This piece joins a drone's arm tube to the hinge on its body, and 1200 are needed a year. Take the body's upright stop face as x = 0 and the tube's axis as z = 0. The hinge pin, 6 mm, crosses at x = -7, z = -19 in a fork that leaves 24 mm between friction washers. The body's underside, at z = -26, stops the arm when folded 90° down.

The tube is 35 mm outside, starts at x = 12 and has a 3.1 mm cross hole at x = 21. Leads in an 11 mm sleeve pass through near the axis. A 14 mm wide hook turns on a 3 mm pin at x = 14, z = 25.5, over an 8 mm spring seated at x = 23, z = 19.5. The rotor lifts 116 N at x = 556, outdoors in rain.

Lift puts 65 N m on the hinge (116 N x 563 mm). With the pin low, it presses the upper faces together at about 1.9 kN, and the tongue pulls on the pin with the same force. The tongue is 24 mm wide with 2.7 mm beside its 8 mm bush bore: 15 MPa.

I mill it from 6061-T6, since block, tongue, ears and bore must line up. The pin lies 7 mm from both of the body's stop faces, so one flat end face serves the arm spread and folded.

The tube sits 63 mm deep in a 35.1 mm bore. A 1.6 mm saw slit underneath lets two M4 screws clamp it, each through its own pair of lugs. M3 cross threads at x = 21 fix its rotation. A 22 mm duct passes the leads. Two ears, 14.4 mm apart, hold the hook's pin, and a shallow pocket seats its spring.

CAD program (build123d, mm):

```python
"""Arm socket."""

from build123d import *

arm_z = 655
plate_t = 3
floor_z = 626
bed_z = floor_z + plate_t
root_bottom = bed_z - arm_z
pivot_x = -7
pivot_z = -19
tongue_w = 24
tongue_r = 6.7
bush_d = 8
duct_d = 22
duct_z = 1
block_l, block_w, block_top, block_r = 29, 44, 21, 8
socket_l, socket_d, tube_stop, socket_peg = 75, 41, 12, 21
lug_w, lug_bottom, lug_blend, lug_gap, keel_z = 16, -30.5, 5.2, (44, 63), -23
clamp_bolts = [(38, -25.5), (69, -25.5)]
slit_w, slit_saw, slit_x, slit_top = 1.6, 63, 45, -15
latch_x = 14
latch_z = 25.5
latch_w = 14
latch_pin_d = 3
ear_l, ear_t, ear_top, ear_play = 10, 5, 30, 0.2
ear_hole = latch_pin_d - 0.02
spring_x = 23
spring_d = 8
spring_seat = 19.5
lead_in = 0.5
tube_d = 35
bond_gap = 0.1
CLEAR = {2: 2.4, 2.5: 2.9, 3: 3.4, 4: 4.5, 5: 5.5}
UP = (Align.CENTER, Align.CENTER, Align.MIN)


def level(z):
    return Plane.XY.offset(z)


def holes(points, way, d, depth, mode=Mode.SUBTRACT):
    """Flat-ended holes that start at the points and run along way."""
    with Locations(*[Plane(origin=p, z_dir=way) for p in points]):
        Cylinder(d / 2, depth, align=UP, mode=mode)


def sunk(points, way, d, mouth):
    """90 degree countersinks and lead-ins."""
    with Locations(*[Plane(origin=p, z_dir=way) for p in points]):
        Cone(mouth / 2, d / 2, (mouth - d) / 2, align=UP, mode=Mode.SUBTRACT)


def at_y(points, y):
    return [(x, y, z) for x, z in points]


def slab(w, l, r, z, h, at=(0, 0), mode=Mode.ADD):
    """A block with round upright corners."""
    with BuildSketch(level(z)) as sketch:
        with Locations(at):
            RectangleRounded(w, l, r)
    extrude(sketch.sketch, h, mode=mode)


with BuildPart() as socket:
    with BuildSketch(Plane.YZ):
        with Locations((0, (block_top + root_bottom) / 2)):
            RectangleRounded(block_w, block_top - root_bottom, block_r)
    extrude(amount=block_l)
    with BuildSketch(Plane.YZ.offset(block_l)) as section:
        Circle(socket_d / 2)
        Rectangle(lug_w, -lug_bottom, align=(Align.CENTER, Align.MAX))
        fillet([v for v in section.vertices() if lug_bottom + 1 < v.Y < -1], lug_blend)
    extrude(amount=socket_l - block_l)
    with BuildSketch(Plane.XZ):
        with Locations((sum(lug_gap) / 2, keel_z - 10)):
            RectangleRounded(lug_gap[1] - lug_gap[0], 20, 5.5)
    extrude(amount=lug_w, both=True, mode=Mode.SUBTRACT)
    with BuildSketch(Plane.XZ):
        with Locations((pivot_x, pivot_z)):
            Circle(tongue_r)
            Rectangle(-pivot_x, 2 * tongue_r, align=(Align.MIN, Align.CENTER))
    extrude(amount=tongue_w / 2, both=True)
    for side in (-1, 1):
        slab(ear_l, ear_t, 1.5, block_top, ear_top - block_top, (latch_x, side * (latch_w / 2 + ear_play + ear_t / 2)))
    holes([(socket_l, 0, 0)], (-1, 0, 0), tube_d + bond_gap, socket_l - tube_stop)
    sunk([(socket_l, 0, 0)], (-1, 0, 0), tube_d + bond_gap, tube_d + bond_gap + 2 * lead_in)
    holes([(0, 0, duct_z)], (1, 0, 0), duct_d, tube_stop)
    holes([(pivot_x, tongue_w / 2, pivot_z)], (0, -1, 0), bush_d, tongue_w)
    holes([(latch_x, block_w / 2, latch_z)], (0, -1, 0), ear_hole, block_w)
    holes([(socket_peg, block_w / 2, 0)], (0, -1, 0), 3, block_w)
    holes([(spring_x, 0, block_top)], (0, 0, -1), spring_d + 0.5, block_top - spring_seat)
    holes(at_y(clamp_bolts, 0), (0, 1, 0), CLEAR[4], lug_w / 2)
    holes(at_y(clamp_bolts, 0), (0, -1, 0), 4, lug_w / 2)
    with BuildSketch(Plane.XZ):
        with Locations((slit_x + socket_l / 2, slit_top - slit_saw / 2)):
            SlotCenterToCenter(socket_l, slit_saw)
    extrude(amount=slit_w / 2, both=True, mode=Mode.SUBTRACT)

result = socket.part
```
